Design the arm that carries one motor of a quadcopter. Put the origin on the motor's axis, with x outward along the arm; the aircraft's centre is at x = −148.

The motor stands on top: four M3 on a 19 mm circle at 45° to x, a bell 33.4 mm across, and a shaft screw with a 5.5 mm head to be reached from below. It lifts 22 N, and its seat may rise 1 mm at most.

Two flat plates, 6 mm apart, clamp the root. The upper one ends at x = −105. M3 screws pass at (−110, 0) and (−122.1, 13.5). A fixed screw head, 5.7 mm across, hangs between the plates at (−126.5, 1.9), and the arm must still slide out past it. A lead guard 9.2 mm wide lies on top from x −97 to −33.

Knocks come from the +y side of the tip. The corners are mirror images in pairs, but the customer wants one spare for all. 8,000 a year.

One spare for mirrored corners means a flat part that works either way up. Every hole therefore goes straight through, and the root's screw holes have lead-ins on both faces.

The gap fixes 6 mm plate, and stiffness confirms it. In 7075-T6 with a mean width of 12 mm, the tip rises 22 × 105³ / (3 × 71,000 × 216) = 0.55 mm. The taper from 14 to 10 mm follows the bending moment and still carries the guard.

The arm is routed. Its root spreads sideways to reach the second screw, and an 8 mm hole lightens it. A 6.4 mm notch, open toward the aircraft's centre, clears the fixed head as the arm slides outward.

At the tip the pad extends toward +y into a bumper about 20 mm from the axis, past the bell's 16.7 mm radius. A 7 mm centre hole gives access to the shaft screw, and 4.5 mm holes lighten the pad.

CAD program (FreeCAD, mm):

```python
"""Arm."""

import FreeCAD as App
import Part
from FreeCAD import Vector
from math import atan2, cos, degrees, hypot, radians, sin, tan

MOTOR_X, MOTOR_Y = 113.5, 95
ARM_LENGTH = hypot(MOTOR_X, MOTOR_Y)
ARM_ANGLE = degrees(atan2(MOTOR_Y, MOTOR_X))
ARM_T = 6
M3_CLOSE = 3.1
M3_FREE = 3.2
LEAD_IN = 0.3
MID_POST = (11.2, 27)
ARM_SCREW_AT = 38  # from the centre, along the arm
STACK_PITCH = 30.5  # the standard flight stack pattern


def to_arm(x, y):
    """A point of the rear left arm, given as x and y from the aircraft's centre, in the arm's own coordinates, whose origin is the motor axis."""
    turn = radians(ARM_ANGLE)
    return x * cos(turn) + y * sin(turn) - ARM_LENGTH, y * cos(turn) - x * sin(turn)


ARM_ROOT_W, ARM_TIP_W = 14, 10
ARM_ROOT_AT, ARM_NECK_AT = 19 - ARM_LENGTH, -17
ROOT_X, ROOT_Y, NOTCH_W = 5.5, (22, 32), 6.4  # the root's end, beside the inner screw
ROOT_WINDOW_AT, ROOT_WINDOW_D = (20.3, 25), 8  # lightens the metal root and its two plates between the screws
MOTOR_PCD, SHAFT_HOLE_D = 19, 7  # four M3 on a 19 mm circle, as on 28 mm motors
PAD_VENTS, PAD_VENT_D = [(8, 0), (0, 7), (0, -7), (13.5, 7)], 4.5  # under the motor and in the bumper
MOTOR_PAD = [(-10, -10, 4), (-5, -12.5, 3), (0, -10.3, 5), (5, -12.5, 3), (10, -9, 4), (14, -1, 4), (19.5, 8.5, 2), (15.5, 13.5, 2), (5, 12.8, 3), (0, 10.3, 5), (-5, 12.2, 3), (-10, 9.5, 3)]


def outline(corners):
    """A polygon whose corners (x, y, radius) are rounded."""
    points = [Vector(x, y, 0) for x, y, radius in corners]
    arcs = []
    for i, (x, y, radius) in enumerate(corners):
        corner = points[i]
        back = (points[i - 1] - corner).normalize()
        ahead = (points[(i + 1) % len(points)] - corner).normalize()
        half = back.getAngle(ahead) / 2
        setback = radius / tan(half)
        inward = (back + ahead).normalize()
        arcs.append((corner + back * setback, corner + inward * (radius / sin(half) - radius), corner + ahead * setback))
    edges = []
    for i, (start, middle, end) in enumerate(arcs):
        edges.append(Part.Arc(start, middle, end).toShape())
        edges.append(Part.LineSegment(end, arcs[(i + 1) % len(arcs)][0]).toShape())
    return Part.Face(Part.Wire(edges))


def arm_outline():
    notch_x, notch_y = to_arm(STACK_PITCH / 2, STACK_PITCH / 2)
    notch_end, half = notch_x + NOTCH_W / 2, NOTCH_W / 2
    flare = (ROOT_Y[1] - ARM_ROOT_W / 2 * cos(radians(ARM_ANGLE))) / sin(radians(ARM_ANGLE)) - ARM_LENGTH
    return outline([
        (ARM_ROOT_AT, -ARM_ROOT_W / 2, 1.5), (flare, -ARM_ROOT_W / 2, 50), (ARM_NECK_AT, -ARM_TIP_W / 2, 8), *MOTOR_PAD, (ARM_NECK_AT, ARM_TIP_W / 2, 8),
        (flare, ARM_ROOT_W / 2, 10), (*to_arm(ROOT_X, ROOT_Y[1]), 4), (*to_arm(ROOT_X, ROOT_Y[0]), 3), (ARM_ROOT_AT, 10.5, 3),
        (ARM_ROOT_AT, notch_y + half, 1), (notch_end, notch_y + half, 3), (notch_end, notch_y - half, 3), (ARM_ROOT_AT, notch_y - half, 1)])


def hole(x, y, diameter):
    return Part.makeCylinder(diameter / 2, ARM_T + 2, Vector(x, y, -1))


root_holes = [(ARM_SCREW_AT - ARM_LENGTH, 0), to_arm(*MID_POST)]
arm = arm_outline().extrude(Vector(0, 0, ARM_T))
arm = arm.cut(hole(*to_arm(*ROOT_WINDOW_AT), ROOT_WINDOW_D))
for x, y in root_holes:
    arm = arm.cut(hole(x, y, M3_CLOSE))
    for z, way in ((ARM_T, -1), (0, 1)):
        arm = arm.cut(Part.makeCone(M3_CLOSE / 2 + LEAD_IN, M3_CLOSE / 2, LEAD_IN, Vector(x, y, z), Vector(0, 0, way)))
for angle in (45, 135, 225, 315):
    arm = arm.cut(hole(MOTOR_PCD / 2 * cos(radians(angle)), MOTOR_PCD / 2 * sin(radians(angle)), M3_FREE))
for x, y in PAD_VENTS:
    arm = arm.cut(hole(x, y, PAD_VENT_D))
arm = arm.cut(hole(0, 0, SHAFT_HOLE_D))

result = arm
Part.show(result)
```
